We need the top cover for a small camera quadcopter. It hides and protects the electronics in the middle and shows the pilot which end is the nose.

Take the craft's centre as datum, nose to +y, z = 0 at the frame's seam. The cover stands on a deck at z = 3 that is about 59 mm wide at y = -12 and narrows to 14 mm at y = 57 and 8 mm at y = -64. Four arm roofs cross its edge on the diagonals, each with a 4 mm wide ridge at z = 6 that slopes to below z = 3 on both sides.

Screws of 1.7 x 5 mm come from below at (0, 49.5) and (±12, -47), through seats 1.2 mm thick whose tops are at z = 3. Wires underneath rise to z = 11, and the board needs some air. Propellers of 54 mm radius turn about (±76, ±76). Nothing may stand above z = 33. Volume is 100,000 a year, at low cost.

ABS, moulded at 0.9 mm, keeps a cover of this size light. The skirt leans in 11 degrees, so it leaves the mould freely, and the domed back stiffens the thin wall. The highest point is about 23 mm over the seam, well above the wires.

The rim follows the arm roofs with 0.1 mm of air, so the cover rests on the deck and not on the ridges. At the tail the plan draws in: its corner at (22, -52) lies 59 mm from the rotor axis, 5 mm outside the blade tips.

Three posts run down from the roof to z = 3 and meet the screw seats there. The screws bite 5 - 1.2 = 3.8 mm into pilots 7.6 mm deep.

Two prongs with a 3.6 mm notch between them mark the nose. Two slots, 6.6 x 1.2 mm, vent the tail. The side cowls and raised strips are styling. The narrow strip on top (CREST) would be about 2.3 mm of ABS if it were solid, two and a half times the wall, which would leave sink marks and lengthen each shot. So a groove cores it from below, 2 mm wide and 1.3 mm deep, which leaves about 1 mm. In front it narrows to a point at y = 15; at the rear it runs into the pocket under the hatch, so that no thick bar stays between them.

CAD program (CadQuery, mm):

```python
"""Canopy."""

import math
import cadquery as cq

TOP_WALL = 0.9
DRAFT = 0.6  # of the screw posts
SPACING = 152  # from rotor to rotor
ARM = SPACING / math.sqrt(2)
ARM_ANGLES = (135, 45, -45, -135)
PILOT_D = 1.35
BOSS_D = 3.6
LEAD_IN = 0.3
POD_R, NECK_W, FLANK_R = 13.5, 17, 150
WAIST_R = 20
NECK_U = -math.sqrt((FLANK_R + POD_R) ** 2 - (FLANK_R + NECK_W / 2) ** 2)
RIDGE_W, RIDGE_FLARE_U, RIDGE_POD_R = 4, -54, 9.5
RIM_H, RIM_IN = 1.8, 0.15
BAND_H, BAND_IN = 2.8, 1.4  # bevel along the edge
RIDGE_H = 6
DECK_H = 3
CANOPY_SCREWS = ((0, 49.5), (12, -47), (-12, -47))
CANOPY_PLAN = ((7.2, 57), (14.5, 40), (16.8, 36), (21.5, 19), (25.8, 8), (30, -12), (27, -34), (22, -52), (4, -63.8))
SKIRT_LEAN, CANOPY_TOP = 11, 24
BACK = ((-68, 6), (-52, 13.2), (-36, 17.6), (-20, 19.6), (-2, 20.1), (16, 19.3), (32, 17), (46, 12.8), (60, 6.8))  # y and height of the back
BACK_HALVES = (14, 14, 14, 14, 14, 14, 13.4, 9.6, 4.6)  # half width of the dome at each row
DOME_RISE, CHEEK_SLOPE = 0.32, 0.5
COWL_PLAN = ((0, -35), (14, -42), (14, 7.5), (35, -18), (35, -67), (0, -67))
COWL_BEVELS = (0.4, 0.4, 4.6, 0, 0, 0)  # by how much each side draws in towards the top
COWL_RISE, COWL_SLOPE = 2.3, 0.38
SPINE, SPINE_NOSE = ((-40, 5.2, 1), (-25, 5.2, 1.4), (-10, 5.2, 1.6), (5, 5.2, 1.6), (20, 5.2, 1.6), (35, 5.2, 1.3)), (33, 12)  # and the tip and length of its pointed nose
CREST, CREST_NOSE = ((-22, 1.9, 2.7), (-9, 1.9, 2.85), (4, 1.9, 2.9), (17, 1.9, 2.7)), (16.5, 6)
HATCH = ((-26, 3.5, 3.8), (-24, 4.5, 3.7), (-19.5, 1.4, 3.1))
SCOOP = ((-38.5, 4, 1.9), (-25, 4, 2.9))
POCKET = ((-37.3, 4, 2), (-25, 4, 2.9), (-21.5, 2.4, 3.2))  # cores out scoop and hatch
KEEL = ((-67, 6.5, 3.6), (-60, 6.5, 3.5), (-53, 6.5, 3.3), (-46, 6.5, 3), (-39, 3.6, 2.7))  # its two facets meet in a crease
NOSE_RIB = ((31, 0.9, 0.5), (40, 0.9, 0.5), (49, 0.9, 0.5), (58, 0.9, 0.5))
POST_BORE_L = 7.6
BUTTON_Y, BUTTON_D = -22, 2.8
INTAKE_PLAN, INTAKE_RISE = ((17.5, 1.5), (22.5, 5), (27, 10.5), (33, -14)), 0.7
TAIL_Y, TAIL_R = -57, 9
TAIL_VENT_X, TAIL_VENT_Y, TAIL_VENT = 8.5, -55.3, (6.6, 1.2)
PRONG_PLAN, PRONG_H = ((1.8, 62), (6.2, 60.8), (7.1, 56.3)), 2
NOTCH_W, NOTCH_Y = 3.6, 57.3  # between the prongs, with a round root


def tan(angle):
    return math.tan(math.radians(angle))


def turned(x, y, angle):
    c, s = math.cos(math.radians(angle)), math.sin(math.radians(angle))
    return x * c - y * s, x * s + y * c


def both_sides(half):
    """A whole plan from its right half."""
    return [*half, *((-x, y) for x, y in reversed(half))]


def drawn_in(points, by):
    """The polygon with each side moved inward; by is one distance, or one for each side."""
    points = [cq.Vector(*p) for p in points]
    ways = [(b - a).normalized() for a, b in zip(points, points[1:] + points[:1])]
    hand = math.copysign(1, sum(a.cross(b).z for a, b in zip(points, points[1:] + points[:1])))
    by = by if isinstance(by, (tuple, list)) else [by] * len(points)
    corners = [p + (ways[i] * by[i - 1] - ways[i - 1] * by[i]) * (hand / ways[i - 1].cross(ways[i]).z) for i, p in enumerate(points)]
    return [(c.x, c.y) for c in corners]


def flat_plan(points, z):
    return cq.Wire.makePolygon([cq.Vector(x, y, z) for x, y in points], close=True)


def lofted(sections, ruled=False):
    return cq.Workplane(obj=cq.Solid.makeLoft(sections, ruled))


def peg(d, z0, z1, draft=DRAFT):
    """A round boss or core pin, d across at z0, that narrows towards z1."""
    return cq.Solid.makeCone(d / 2, d / 2 - abs(z1 - z0) * tan(draft), abs(z1 - z0), cq.Vector(0, 0, z0), cq.Vector(0, 0, z1 - z0))


def pilot(z0, z1, d=PILOT_D):
    """A cored hole from its mouth at z0, with a lead-in."""
    way = math.copysign(LEAD_IN, z1 - z0)
    return (
        cq.Workplane("XZ")
        .polyline([(0, z0), (d / 2 + LEAD_IN, z0), (d / 2, z0 + way), (d / 2, z1), (0, z1)])
        .close()
        .revolve(360, (0, 0, 0), (0, 1, 0))
    )


def arm_half_width(u):
    return NECK_W / 2 + FLANK_R - math.sqrt(FLANK_R**2 - (u - NECK_U) ** 2)


def cross_plan(z, waist, root, flare, pod, tip):
    """The edges of a four-armed outline through the points of one flank: tangent arcs, or a line from root to flare where these are level."""
    edges = []
    for angle in ARM_ANGLES:
        at = lambda x, y: cq.Vector(*turned(x, y, angle), z)
        edges.append(cq.Edge.makeThreePointArc(at(root.x, root.y), at(waist.x, waist.y), at(root.y, root.x)))
        edges.append(cq.Edge.makeThreePointArc(at(pod.x, pod.y), at(tip, 0), at(pod.x, -pod.y)))
        for side in (1, -1):
            a, b, c = (at(p.x, side * p.y) for p in (root, flare, pod))
            outer = cq.Edge.makeTangentArc(c, cq.Vector(*turned(-pod.y, side * (pod.x - ARM), angle)), b)
            edges += [outer, cq.Edge.makeLine(b, a) if root.y == flare.y else cq.Edge.makeTangentArc(b, outer.tangentAt(1), a)]
    return edges


def ruled_loft(*plans):
    """A solid ruled from each edge of one plan to the same edge of the next."""
    sides = [cq.Face.makeRuledSurface(a, b) for low, high in zip(plans, plans[1:]) for a, b in zip(low, high)]
    ends = [cq.Face.makeFromWires(cq.Wire.assembleEdges(plan)) for plan in (plans[0], plans[-1])]
    return cq.Workplane(obj=cq.Solid.makeSolid(cq.Shell.makeShell([*ends, *sides])).fix())


def edge_plan(z, inset):
    """The frame's outline, drawn in by inset."""
    centre, axis, diagonal = cq.Vector(ARM + NECK_U, NECK_W / 2 + FLANK_R), cq.Vector(ARM, 0), cq.Vector(1, 1).normalized()
    along = centre.dot(diagonal)
    waist_centre = diagonal * (along - math.sqrt((FLANK_R - WAIST_R) ** 2 - centre.Length**2 + along**2))
    root, pod = (centre + (p - centre).normalized() * (FLANK_R + inset) for p in (waist_centre, axis))
    flare = centre + (cq.Vector(ARM + RIDGE_FLARE_U, arm_half_width(RIDGE_FLARE_U)) - centre).normalized() * (FLANK_R + inset)
    return cross_plan(z, waist_centre - diagonal * (WAIST_R + inset), root, flare, pod, ARM + POD_R - inset)


def ridge_plan(z):
    half, r = RIDGE_W / 2, RIDGE_POD_R
    flare_r = (RIDGE_FLARE_U**2 + half**2 - r**2) / (2 * (r - half))
    pod = cq.Vector(ARM, 0) + cq.Vector(RIDGE_FLARE_U, half + flare_r).normalized() * r
    waist = cq.Vector(1, 1) * (half + WAIST_R * (1 - math.sqrt(0.5)))
    return cross_plan(z, waist, cq.Vector(half + WAIST_R, half), cq.Vector(ARM + RIDGE_FLARE_U, half), pod, ARM + r)


def hull_plan(z, inset):
    return flat_plan(drawn_in(both_sides(CANOPY_PLAN), inset), z)


def arm_roofs():
    """The arms above the seam: rim, bevel and two facets up to the ridge."""
    return ruled_loft(edge_plan(0, 0), edge_plan(RIM_H, RIM_IN), edge_plan(BAND_H, BAND_IN), ridge_plan(RIDGE_H))


back_line = cq.Edge.makeSpline([cq.Vector(0, y, z) for y, z in BACK], parameters=[y - BACK[0][0] for y, _ in BACK])


def back_height(y):
    return back_line.positionAt(y - BACK[0][0], mode="parameter").z


def arch(y, half, top, rise, flare, drop, floor=None, creased=False):
    """A section across the canopy: an arc or two facets over the middle, and a straight flank down each side."""
    edge = top - rise
    section = cq.Workplane("XZ", origin=(0, y, 0)).moveTo(-half, edge)
    if creased:
        section = section.lineTo(0, top).lineTo(half, edge)
    else:
        section = section.threePointArc((0, top), (half, edge))
    foot = edge - drop
    sides = [(half + flare, foot)] + ([(half + flare, floor)] if floor else [])
    for point in both_sides(sides):
        section = section.lineTo(*point)
    return section.close().val()


def moulding(rows, crown, nose=None, wall=0, creased=False):
    """A raised strip along the back; crown is its camber as a share of the half width."""
    strip = lofted(
        [arch(y, half - wall, back_height(y) + up - 1.1 * wall, crown * (half - wall), 0.6, 4, creased=creased) for y, half, up in rows],
        ruled=len(rows) < 4,
    )
    if nose:
        tip, half = nose[0] - 1.5 * wall, rows[0][1] + 0.7 - wall
        outline = (
            cq.Workplane("XY")
            .moveTo(0, rows[0][0] - 1)
            .lineTo(half, rows[0][0] - 1)
            .lineTo(half, tip - nose[1] - 2)
            .tangentArcPoint((0, tip), relative=False)
            .mirrorY()
        )
        strip = strip.intersect(outline.extrude(CANOPY_TOP))
    return strip


def cheek_plan(points, up):
    """A plan laid on a plane that slopes with the right cheek."""
    height = back_height(0) + (CHEEK_SLOPE - DOME_RISE) * BACK_HALVES[0] + up
    return cq.Wire.makePolygon([cq.Vector(x, y, height - CHEEK_SLOPE * x) for x, y in points], close=True)


def cowl(wall):
    """The right side cowl, which runs on into the tail."""
    sides = [wall] * (len(COWL_PLAN) - 1) + [0]
    sides[2] *= 1.8  # the long bevel
    plan = drawn_in(COWL_PLAN, sides)
    sections = []
    for y, z in BACK[:6]:
        ridge = z + COWL_RISE - 1.15 * wall
        sections.append(
            cq.Workplane("XZ", origin=(0, y, 0))
            .polyline([(-1, ridge + COWL_SLOPE), (-1, -20), (40, -20), (40, ridge - 40 * COWL_SLOPE)])
            .close()
            .val()
        )
    top = lofted(sections)
    side = lofted(
        [cheek_plan(drawn_in(plan, [-0.25] * (len(plan) - 1) + [0]), -24), cheek_plan(plan, -0.3), cheek_plan(drawn_in(plan, COWL_BEVELS), 4.4)],
        ruled=True,
    )
    return side.intersect(top)


def canopy_skin(wall=0):
    """The canopy's body, standing on the deck. With wall: the room inside."""
    base = DECK_H - wall
    skirt = lofted([hull_plan(z, (z - DECK_H) * tan(SKIRT_LEAN) + 1.03 * wall) for z in (base, CANOPY_TOP)], ruled=True)
    skirt = skirt.union(peg(2 * (TAIL_R - wall), base, CANOPY_TOP, 6).moved(cq.Location((0, TAIL_Y, 0))))

    skin = lofted(
        [arch(y, half, z - 1.27 * wall, DOME_RISE * half, 36 - half, (36 - half) * CHEEK_SLOPE, -18) for (y, z), half in zip(BACK, BACK_HALVES)]
    )
    right = cowl(wall)
    skin = (
        skin.union(right)
        .union(right.mirror("YZ"))
        .union(moulding(KEEL, 0.4, wall=1.1 * wall, creased=True))
        .union(moulding(SPINE[bool(wall):], 0.14, SPINE_NOSE, wall))
    )
    if wall:
        skin = skin.union(moulding(POCKET, 0.42, wall=wall))
        skin = skin.union(moulding(CREST, 0.25, CREST_NOSE, wall))  # groove that cores out the crest and runs into the pocket
    else:
        for strip in ((CREST, 0.25, CREST_NOSE), (HATCH, 0.38), (SCOOP, 0.42), (NOSE_RIB, 0.15)):
            skin = skin.union(moulding(*strip))
        intake = lofted([cheek_plan(INTAKE_PLAN, -1.5), cheek_plan(drawn_in(INTAKE_PLAN, 0.4), INTAKE_RISE)], ruled=True)
        skin = skin.union(intake).union(intake.mirror("YZ"))
        button = peg(BUTTON_D + 0.4, back_height(BUTTON_Y) + 2, back_height(BUTTON_Y) + 3.6, 10)
        skin = skin.union(button.moved(cq.Location((0, BUTTON_Y, 0))))
    return skin.intersect(skirt)


def make_canopy():
    screws = cq.Workplane("XY").pushPoints(CANOPY_SCREWS)
    post = peg(BOSS_D + 0.4, CANOPY_TOP, DECK_H)
    posts = canopy_skin(TOP_WALL / 2).intersect(screws.eachpoint(lambda loc: post.moved(loc)))

    plan = both_sides(PRONG_PLAN)
    prongs = lofted([flat_plan(plan, DECK_H), flat_plan(drawn_in(plan, 0.25), DECK_H + PRONG_H)], ruled=True)
    notch = cq.Workplane("XY", origin=(0, NOTCH_Y + 2 * NOTCH_W, DECK_H)).slot2D(4 * NOTCH_W, NOTCH_W, 90).extrude(PRONG_H)
    prongs = prongs.cut(notch)

    vents = (
        cq.Workplane("XY", origin=(0, 0, DECK_H + 4))
        .pushPoints([(TAIL_VENT_X, TAIL_VENT_Y), (-TAIL_VENT_X, TAIL_VENT_Y)])
        .slot2D(*TAIL_VENT, 90)
        .extrude(CANOPY_TOP)
    )
    bore = pilot(DECK_H, DECK_H + POST_BORE_L).val()
    return (
        canopy_skin()
        .union(prongs)
        .cut(canopy_skin(TOP_WALL))
        .union(posts)
        .cut(arm_roofs().translate((0, 0, 0.1)))
        .cut(vents)
        .cut(screws.eachpoint(lambda loc: bore.moved(loc)))
    )


result = make_canopy()
```
